The housing of a robot arm's bending joint: it holds the drive, and two cheeks swing round it. Heights run along the joint axis from the drive-side end face.

- Cheeks run at -1 and 87.
- Clamp ring: 103.8 mm across, at 0 to 6, eight M3 on a 95 mm circle.
- Crossed roller bearing: 86 mm, 7.88 to 8 wide, from 6; its outer ring is to be clamped.
- Gear ring: 85 mm, at 24 to 34, then a 4 mm motor flange. Eight M3 and four 3 mm pins on a 78 mm circle.
- Motor: 72 mm across, with leads passing round it.
- Support bearing: 101.6 mm, at 79.65 to 86; its outer ring must float 0.5 mm.
- Mounting face: 57 mm from the axis. Four M5 at ±28.5 sideways, heights 14.5 and 71.5; two 4 mm dowels at ±10, height 73; a 14 mm lead way at height 59.
- Lead outlet opposite, 18 mm, height 46.
- 120 Nm peak.
- 30 a year.

Three bores decide how this joint runs, so I start from thick aluminium 6061-T6 tube and bore them. Mill work then cuts the 110 mm outline and the 70 mm wide foot out of the same blank, so the foot needs no joint.

The bearing seat is 7.8 mm deep. Even a 7.88 mm bearing stands proud, and the ring clamps it rather than the housing. A 7.5 mm web separates bearing and gear and takes the gear's screws and pins. The support bearing's floor lies 0.5 mm behind the bearing, which gives the float.

Behind the motor flange the chamber is 92 mm across, 10 mm clear of the motor all round for the leads. It widens to 99 mm only beyond the outside groove, because the wall under that groove is already down to 3 mm. Eight curved pockets between the ring's screws take out weight. A screw in the groove closes a small vent.

The part in build123d (millimetres):

```python
"""Drum. z = 0 is the middle of its length, at the brief's height 43; the drive's side lies toward -z and the foot toward -y."""

import math
from build123d import *

LEAD_IN = 0.4
EDGE_BREAK = 0.3
PITCH = {2: 0.4, 2.5: 0.45, 3: 0.5, 4: 0.7, 5: 0.8, 6: 1, 8: 1.25, 10: 1.5}
DOWEL, PRESS = 4, 0.02  # a pin's press seat is reamed so much under its size
DOWEL_SEAT = DOWEL - PRESS
RING_REACH = 7.3
FOOT_REACH = 8
CROSS_OD = 86
CROSS_W = 8
CROSS_OUTER = 81
CROSS_NIP = 0.2  # the housing ends so far short of the bearing's face, so that the outer ring is clamped at any width from 7.88 to 8
GEAR_OD, GEAR_PCD, GEAR_Z, GEAR_W = 85, 78, 18, 10  # strain wave gear, size 25
GEAR_PIN = 3
WEB_Z, WEB_ID = 10.5, 72  # the housing's web between bearing and gear
CARRIER_Z = GEAR_Z + GEAR_W
CARRIER_FLANGE = 4
RING_W = 6
DRUM_OD, DRUM_HALF = 110, 43
DRIVE_Z = RING_W - DRUM_HALF
DRUM_RING_OD, DRUM_RING_PCD = 104, 95
STEP_OD, STEP_Z, GROOVE_OD, GROOVE_Z, GROOVE_R = 106, -18, 98, (-12, 6), 3
CHAMBER_ID, CHAMBER_Z = 92, 9
SUPPORT_OD = 101.6
SUPPORT_W = 6.35
SUPPORT_SHOULDER, SUPPORT_FLOAT = 99, 0.5  # a shoulder in the drum lies behind the support bearing, and leaves its outer ring so much to float
VENT_Z, VENT_ANGLE = -5, 120  # a screw in the groove closes the drum
FOOT, FOOT_W, FOOT_FILLET, FOOT_SCREW = 57, 70, 12, 28.5
FOOT_DOWELS = [(-10, 30), (10, 30)]
WAY_D = 14
FOOT_WAY = 16
OUTLET_D = 18
OUTLET_Z = 3
DRUM_POCKET_R, DRUM_POCKET_W, DRUM_POCKET_DEPTH = 48.2, 6.5, 23


def corners(points):
    """The corners (r, z) of a turned section; a third number chamfers that corner."""
    out = []
    for before, (r, z, *edge), after in zip(points[-1:] + points[:-1], points, points[1:] + points[:1]):
        for other in (before, after) if edge else ():
            share = edge[0] / math.dist((r, z), other[:2])
            out.append((r + (other[0] - r) * share, z + (other[1] - z) * share))
        out += [] if edge else [(r, z)]
    return out


def outline(points, plane=Plane.XY):
    """A closed polygon on that plane, facing along its normal."""
    turning = sum(a[0] * b[1] - b[0] * a[1] for a, b in zip(points, points[1:] + points[:1]))
    return Face(Wire.make_polygon([plane.from_local_coords(p) for p in points[::1 if turning > 0 else -1]]))


def section(points):
    return outline(corners(points), Plane.XZ)


def polar(r, angle):
    return r * math.cos(math.radians(angle)), r * math.sin(math.radians(angle))


def circle(pcd, count, start=0):
    return [polar(pcd / 2, start + 360 * k / count) for k in range(count)]


def square(half):
    return [(x, y) for x in (-half, half) for y in (-half, half)]


def top(z):
    return Plane.XY.offset(z)


def under(z):
    """A face at z that looks down; its y is the piece's -y."""
    return Plane((0, 0, z), x_dir=(1, 0, 0), z_dir=(0, 0, -1))


def radial(r, angle, z):
    """A spot on a cylinder, looking outward."""
    return Rot(0, 0, angle) * Pos(r, 0, z) * Rot(0, 90, 0)


def tapped(d, reach):
    """The section of a blind tapped hole below z = 0, for a screw that reaches so far in."""
    depth = round(reach + 1.5 * PITCH[d] + 0.1, 1)
    core, end = round(d - PITCH[d] + 0.01, 1) / 2, depth + 2 * PITCH[d]
    return [(0, 0), (d / 2, 0), (d / 2, -depth), (core, -depth), (core, -end), (0, -end - 0.6 * core)]


def drilled(points):
    """The room that a hole of that section takes."""
    return Solid.revolve(section(points), 360, Axis.Z)


C = LEAD_IN
GEAR_PINS = circle(GEAR_PCD, 4, 22.5)


def gear_seats(z):
    """The inside of a housing from the motor's side to the output bearing, which starts at z."""
    return [(GEAR_OD / 2, z + CARRIER_Z + CARRIER_FLANGE, C), (GEAR_OD / 2, z + GEAR_Z), (WEB_ID / 2, z + GEAR_Z, C), (WEB_ID / 2, z + WEB_Z), (CROSS_OUTER / 2, z + WEB_Z),
            (CROSS_OUTER / 2, z + CROSS_W), (CROSS_OD / 2, z + CROSS_W), (CROSS_OD / 2, z + CROSS_NIP, C)]


DRUM_BLANK = math.ceil(2 * math.hypot(FOOT, FOOT_W / 2))
SUPPORT_FLOOR = DRUM_HALF - SUPPORT_W - SUPPORT_FLOAT
DRUM = [(SUPPORT_OD / 2, DRUM_HALF, C), (SUPPORT_OD / 2, SUPPORT_FLOOR), (SUPPORT_SHOULDER / 2, SUPPORT_FLOOR, EDGE_BREAK), (SUPPORT_SHOULDER / 2, CHAMBER_Z),
        (CHAMBER_ID / 2, CHAMBER_Z, C), (CHAMBER_ID / 2, DRIVE_Z + CARRIER_Z + CARRIER_FLANGE), *gear_seats(DRIVE_Z),
        (DRUM_RING_OD / 2, DRIVE_Z + CROSS_NIP), (DRUM_RING_OD / 2, -DRUM_HALF, C), (DRUM_BLANK / 2, -DRUM_HALF), (DRUM_BLANK / 2, DRUM_HALF)]
DRUM_POCKETS = [(a + 8.5, 28) for a in range(0, 360, 45)]  # between the ring's screws
VENT, VENT_DEPTH = radial(GROOVE_OD / 2, VENT_ANGLE, VENT_Z), 8


def drum_outline():
    with BuildSketch(mode=Mode.PRIVATE) as s:
        Circle(DRUM_OD / 2)
        Rectangle(FOOT_W, FOOT, align=(Align.CENTER, Align.MAX))
        fillet(s.vertices().filter_by(lambda v: -FOOT + 1 < v.Y < -1), FOOT_FILLET)
    return s.sketch


def arc_slots(radius, width, arcs):
    """Round-ended slots on a circle, each (start angle, sweep)."""
    with BuildSketch(mode=Mode.PRIVATE) as s:
        for start, sweep in arcs:
            SlotArc(Edge.make_circle(radius, start_angle=start, end_angle=start + sweep), width)
    return s.sketch


with BuildPart() as p:
    revolve(section(DRUM), Axis.Z)
    extrude(drum_outline(), DRUM_HALF, both=True, mode=Mode.INTERSECT)
    with BuildSketch(Plane.XZ):
        with Locations((GROOVE_OD / 2, GROOVE_Z[0])):
            RectangleRounded(DRUM_OD / 2, GROOVE_Z[1] - GROOVE_Z[0], GROOVE_R, align=(Align.MIN, Align.MIN))
        with Locations((STEP_OD / 2, STEP_Z)):
            Rectangle(DRUM_OD / 2, -STEP_Z, align=(Align.MIN, Align.MIN))
    revolve(axis=Axis.Z, mode=Mode.SUBTRACT)
    extrude(Pos(0, 0, DRIVE_Z) * arc_slots(DRUM_POCKET_R, DRUM_POCKET_W, DRUM_POCKETS), DRUM_POCKET_DEPTH, dir=(0, 0, 1), mode=Mode.SUBTRACT)
    with Locations(under(DRIVE_Z)), PolarLocations(DRUM_RING_PCD / 2, 8):
        add(drilled(tapped(3, RING_REACH)), mode=Mode.SUBTRACT)
    with Locations(top(DRIVE_Z + GEAR_Z)):
        with PolarLocations(GEAR_PCD / 2, 8):
            Hole(3 / 2, GEAR_Z - WEB_Z)
        with Locations(*GEAR_PINS):
            Hole(GEAR_PIN / 2, GEAR_Z - WEB_Z)
    with Locations(Plane.XZ.offset(FOOT)):
        with Locations(*square(FOOT_SCREW)):
            add(drilled(tapped(5, FOOT_REACH)), mode=Mode.SUBTRACT)
        with Locations(*FOOT_DOWELS):
            Cylinder(DOWEL_SEAT / 2, 20, mode=Mode.SUBTRACT)
        with Locations((0, FOOT_WAY)):
            Cylinder(WAY_D / 2, 24, mode=Mode.SUBTRACT)
    with Locations(radial(DRUM_OD / 2, 90, OUTLET_Z)):
        Cylinder(OUTLET_D / 2, 24, mode=Mode.SUBTRACT)
    with Locations(VENT):
        Cylinder(4 / 2, 2 * VENT_DEPTH, mode=Mode.SUBTRACT)

result = p.part
```
